A curtain robot hangs from two hooks, and this part ties each hook to its pair of springs; 200,000 are needed a year. It moves 6 mm up and down in a slide. Distances are outward from the robot's middle, up from its base and sideways from the slide's centreline. The slide's inside runs from 24.9 to 31.9 mm and ±10.4, with snap arms bending in at its sides. A tube 8.4 mm wide stands in its middle up to height 65.7, and its roof, at 77.2 to 78.5, has a 6.3 mm opening at 28. The springs, 4.5 mm outside and 3.4 mm inside, stand at ±6.85, 29.4 out, between heights 59.6 and 74.6, and shorten to 9 mm at 9.6 N each. The hook is 2 mm wire with an M2 thread, and must turn by hand to meet its runner, yet stay put.

The springs load this part steadily for years, so it is moulded in PA6 with 30 % glass, which creeps little.

The tube stands between hook and springs, so the part is a yoke. Two legs, 1.9 mm thick at the foot and 1.73 mm under the head, pass beside the tube and end in feet under the springs. The springs push 3.35 mm outside the legs' middle: 9.6 × 3.35 / 2.33 = about 14 MPa of bending at the thin end, plus 1 MPa of pull. The bar that joins each leg to the head, 2.7 mm high and 1.7 mm thick, bears more. The same 32 N mm twists it: 32 / 1.83 = about 18 MPa of shear, to which the spring's push adds 3 MPa. That weighs as much as 21 × √3 = about 36 MPa of pull, roughly a third of the 100 MPa or so at which the moist material breaks in a short test, which leaves enough for a steady load.

Spigots of 2.9 × 8 mm keep the long springs upright, and end 1 mm short of their shortest length.

The head rests on the tube at height 65.7 and meets the roof after 6 mm, so it stops both ways. Its boss, just under 6 mm, runs in the roof's opening.

An M2 lock nut slides into a slot 4.3 mm wide, whose walls stop it turning and whose roof takes the pull. The hook turns in it against its nylon ring, and pins it in place.

The part in build123d (millimetres):

```python
"""Pull rod."""

from math import radians, tan
from build123d import *

DRAFT = 0.6
FLOAT = 6
HOOK_Y, HOOK_WIRE = 28, 2
ROD_D, ROD_TOP = 6, 82.7
HEAD_SPAN, NUT_TOP = (65.7, 71.2), 69.6
NUT_AF = 4
NUT_HEIGHT = 2.8
ROD_BACK, LEG_FRONT, ROD_FRONT, LEG_X = 25.1, 27, 31.7, (4.45, 9.15)
FOOT_SPAN = (57.8, 59.6)
SPRING_X, SPRING_Y, SPIGOT_D, SPIGOT_LENGTH = 6.85, 29.4, 2.9, 8
SHOULDER_Z = 74.6
SIDES = (1, -1)
SUNK = (Align.CENTER, Align.CENTER, Align.MAX)


def out(y):
    """The plane y out from the middle, facing away from it; a sketch on it has x and z."""
    return Plane.XZ.offset(y)


def level(z):
    return Plane.XY.offset(z)


def span(us, vs, radius=0, mode=Mode.ADD):
    """A rectangle between two pairs of coordinates, in the open sketch."""
    with Locations((sum(us) / 2, sum(vs) / 2)):
        size = abs(us[1] - us[0]), abs(vs[1] - vs[0])
        RectangleRounded(*size, radius, mode=mode) if radius else Rectangle(*size, mode=mode)


def about(middle, size):
    return middle - size / 2, middle + size / 2


def hand(side, values):
    return [side * v for v in values]


def cored_hole(mouth_d, depth):
    """A hole with draft, at the open part's locations."""
    Cone(mouth_d / 2 - depth * tan(radians(DRAFT)), mouth_d / 2, depth, align=SUNK, mode=Mode.SUBTRACT)


def yoke_gap():
    with BuildPart() as gap:
        with BuildSketch(level(FOOT_SPAN[0])):
            span(about(0, 2 * LEG_X[0] + 0.1), (-ROD_FRONT - 1, -ROD_BACK + 1))
        extrude(amount=HEAD_SPAN[0] - FOOT_SPAN[0], taper=DRAFT)
    return gap.part


def nut_slot():
    """The hook's M2 lock nut slides in here. The walls keep it from turning, the roof takes its load, and the hook pins it in."""
    with BuildPart() as slot:
        with BuildSketch(out(ROD_FRONT + 0.5)):
            span(about(0, NUT_AF + 0.3), (NUT_TOP - NUT_HEIGHT - 0.25, NUT_TOP + 0.04))
        extrude(amount=ROD_BACK - ROD_FRONT - 1, taper=DRAFT)
    return slot.part


with BuildPart() as rod:
    # a yoke that straddles the slide's tube
    with BuildSketch(level(FOOT_SPAN[0])):
        span(about(0, 2 * LEG_X[1]), (-LEG_FRONT, -ROD_BACK))
    extrude(amount=SHOULDER_Z - FLOAT - 0.2 - FOOT_SPAN[0], taper=DRAFT)
    add(yoke_gap(), mode=Mode.SUBTRACT)
    # feet, with long spigots that hold the springs upright
    with BuildSketch(level(FOOT_SPAN[0])):
        for side in SIDES:
            span(hand(side, (LEG_X[0] + 0.05, LEG_X[1])), (-ROD_FRONT, -LEG_FRONT + 0.5))
    extrude(amount=FOOT_SPAN[1] - FOOT_SPAN[0], taper=DRAFT)
    with BuildSketch(level(FOOT_SPAN[1])):
        with Locations(*[(side * SPRING_X, -SPRING_Y) for side in SIDES]):
            Circle(SPIGOT_D / 2)
    extrude(amount=SPIGOT_LENGTH, taper=1)
    # head and boss
    with BuildSketch(level(HEAD_SPAN[0])):
        span((-3.9, 3.9), (-ROD_FRONT, -ROD_BACK + 0.15), 0.8)
    extrude(amount=HEAD_SPAN[1] - HEAD_SPAN[0], taper=DRAFT)
    with BuildSketch(level(HEAD_SPAN[1])):
        with Locations((0, -HOOK_Y)):
            Circle(ROD_D / 2 - 0.02)
    extrude(amount=ROD_TOP - HEAD_SPAN[1], taper=DRAFT)
    fillet(rod.edges().sort_by(Axis.Z)[-1], 0.7)
    add(nut_slot(), mode=Mode.SUBTRACT)
    # the hook's hole, above and below the nut
    with Locations((0, -HOOK_Y, ROD_TOP)):
        cored_hole(HOOK_WIRE + 0.4, ROD_TOP - NUT_TOP + 0.5)
    with Locations((0, -HOOK_Y, NUT_TOP - 1)):
        Cylinder(HOOK_WIRE / 2 + 0.2, NUT_TOP - HEAD_SPAN[0], align=SUNK, mode=Mode.SUBTRACT)

result = rod.part
```
